In an ice cream machine, liquid R404A has to get from the condensing unit up to the freezer's valves. 200 lines a year.

Coordinates: x from mid-cabinet, y from the cabinet's front face, z from the floor, in mm.

- Upper end: a 1/4 inch solder socket, 10 deep, that opens downwards; the line stops in it at (−176, 658.5, 802).
- Lower end: a 1/4 inch solder coupling on the condensing unit's outlet. The line meets it from the rear at (−267, 710, 161).
- On the way it passes a sheet floor at z 520, through a slot 12 wide at x −267, open to the rear and reaching forward to y 749.
- A clip holds it upright at (−267, 755, 600).
- The rear cover's inner face is at y 780.
- The pressure switch trips at 27 bar.
- The line is brazed in place, beside other pipes.

Both ends are 1/4 inch solder fittings, so the line is 6.35 mm copper tube, which brazes straight into them. With a 0.8 mm wall, 27 bar gives a hoop stress of 2.7 × 6.35 / (2 × 0.8) = 11 MPa.

The route is as simple as the ends allow. It drops from the upper socket, crosses obliquely to x −267, y 755, falls straight through the slot and the clip, and turns forward into the coupling. One oblique run replaces two square jogs, so three bends are enough. It stays about 22 mm in front of the rear cover.

All bends have a 30 mm centre-line radius, 4.7 times the diameter, and are made on one former. The straight ends are 31 mm above and 15 mm below, so each 10 mm socket takes round, unbent tube. The blank is about 740 mm long.

CAD program (CadQuery, mm):

```python
"""Liquid line."""

import cadquery as cq

BOTTOM = 77
SKIN, PANEL, PLATE = 1.2, 1.5, 3
BASE_Z = BOTTOM + SKIN
BASE_TOP = BASE_Z + PLATE
POST = 40
WALL_Y = 595
WALL_BACK = WALL_Y + PANEL
COOLER_AT = (-70, 480)
DOOR_X = -120
BARREL_Z = 1070
BARREL_D = 102
COIL_TUBE = 9.5
COIL_INLET_Z = -68
COIL_R = (BARREL_D + COIL_TUBE) / 2
LIQUID_TUBE = 6.35
LIQUID_WALL = 0.8
PIPE_R = 30
PIPE_Y = 755
TEE_STOP = 6
VALVE_STOP = 16
SOLENOID_STOP = 26
NIPPLE_L = 60
FLAT_BAR = (30, 4)
SOLENOID_FOOT = 18
VALVE_Y = WALL_BACK + POST + FLAT_BAR[1] + SOLENOID_FOOT
COOLER_W = 420  # frame width, across the air
COOLER_D = 460  # frame depth, along the air


def pipe(edges, d, wall):
    """Sweeps a tube along the edges."""
    line = cq.Workplane()
    for edge in edges:
        start = cq.Plane(origin=edge.startPoint(), normal=edge.tangentAt(0))
        line = line.union(
            cq.Workplane(start).circle(d / 2).circle(d / 2 - wall).sweep(edge, isFrenet=True)
        )
    return line


def route(points, r):
    return cq.Wire.makePolygon([cq.Vector(*p) for p in points]).fillet(r).Edges()


LIQUID_X = COOLER_AT[0] - COOLER_W / 2 + 13
CIRCUIT_X = DOOR_X - COIL_R
SOLENOID_Z = BARREL_Z + COIL_INLET_Z - VALVE_STOP - NIPPLE_L - SOLENOID_STOP

COOLER_BACK = COOLER_AT[1] + COOLER_D / 2
LIQUID_TEE = (CIRCUIT_X, VALVE_Y, SOLENOID_Z - SOLENOID_STOP - NIPPLE_L - TEE_STOP)
LIQUID_PATH = (
    (*LIQUID_TEE[:2], LIQUID_TEE[2] - TEE_STOP),
    (*LIQUID_TEE[:2], 755),
    (LIQUID_X, PIPE_Y, 665),
    (LIQUID_X, PIPE_Y, BASE_TOP + 80),
    (LIQUID_X, COOLER_BACK, BASE_TOP + 80),
)

result = pipe(route(LIQUID_PATH, PIPE_R), LIQUID_TUBE, LIQUID_WALL)
```
